A bearing housing that touches the welding circuit through its bearing sits in a steel column, and this piece keeps the two apart while it centres the housing. Taking the column's seat face as datum, the seat has a bore of 228 mm, 28 mm deep. The housing has a flange 280 mm in diameter and a body of 219.8 mm that passes right through the bore. Eight M12 screws in insulating sleeves, 13.8 mm outside, clamp the flange on a 250 mm circle. The bearing brings 26 kN across the axis. Damp air is possible, and some 80 are wanted each year.

Two surfaces need parting, the flange's face and the body's skin, so the bush has an L-shaped section. Its flange is 280 mm across and 3 mm thick, under the whole of the housing's flange. Its sleeve has a bore of 220 mm and an outside of 227.8, which leaves 0.2 mm in the seat for the laminate to swell.

The sleeve reaches 17 mm into the seat. Even if the clamped face carried nothing, 26,000 N / (220 x 17) mm² is 7 MPa, which phenolic laminate bears. Beyond the sleeve, about 4 mm of air separates body and bore. Eight holes of 14.5 mm clear the screws' sleeves. The piece is milled from plate in one set-up with the sleeve up, so both diameters share a centre.

The model, in build123d:

```python
"""Insulating bush."""

import math
from build123d import *

def polar(radius, angle):
    return radius * math.cos(math.radians(angle)), radius * math.sin(math.radians(angle))


def bolt_circle(diameter, count, start=0):
    return [polar(diameter / 2, start + 360 * k / count) for k in range(count)]


INSULATION_T = 3
SLEEVE_CLEAR = {12: 14.5, 16: 18.5}
BUSH_WALL, BUSH_L, LAMINATE_PLAY = 4, 17, 0.2  # the play comes off the laminate's outside, which swells in damp air
HOUSING_FLANGE_D = 280
HOUSING_D = 220
BUSH_D = HOUSING_D + 2 * BUSH_WALL
HOUSING_SCREWS = bolt_circle(250, 8, 22.5)
BUSH_SECTION = (
    [(HOUSING_FLANGE_D, -INSULATION_T), (HOUSING_FLANGE_D, 0), (BUSH_D - LAMINATE_PLAY, 0), (BUSH_D - LAMINATE_PLAY, BUSH_L)],
    [(HOUSING_D, -INSULATION_T), (HOUSING_D, BUSH_L)])


def chamfered(section):
    """The outside and the inside as (radius, z), each chamfer worked into two corners."""
    outside, inside = section
    loop = [(p[0] / 2, p[1], p[2] if len(p) > 2 else 0) for p in outside + inside[::-1]]
    corners = []
    for k, (r, z, c) in enumerate(loop):
        beside = [(q[0] - r, q[1] - z) for q in (loop[k - 1], loop[(k + 1) % len(loop)])]
        corners.append([(r + c * a / math.hypot(a, b), z + c * b / math.hypot(a, b)) for a, b in beside] if c else [(r, z)])
    return sum(corners[:len(outside)], []), sum(corners[len(outside):], [])[::-1]


def half_section(section):
    outside, inside = chamfered(section)
    with BuildSketch(Plane.XZ) as sketch:
        Polygon(*outside, *inside[::-1], align=None)
    return sketch.sketch


with BuildPart() as part:
    revolve(half_section(BUSH_SECTION), Axis.Z)
    with Locations(*HOUSING_SCREWS):
        Hole(SLEEVE_CLEAR[12] / 2)

result = part.part
```
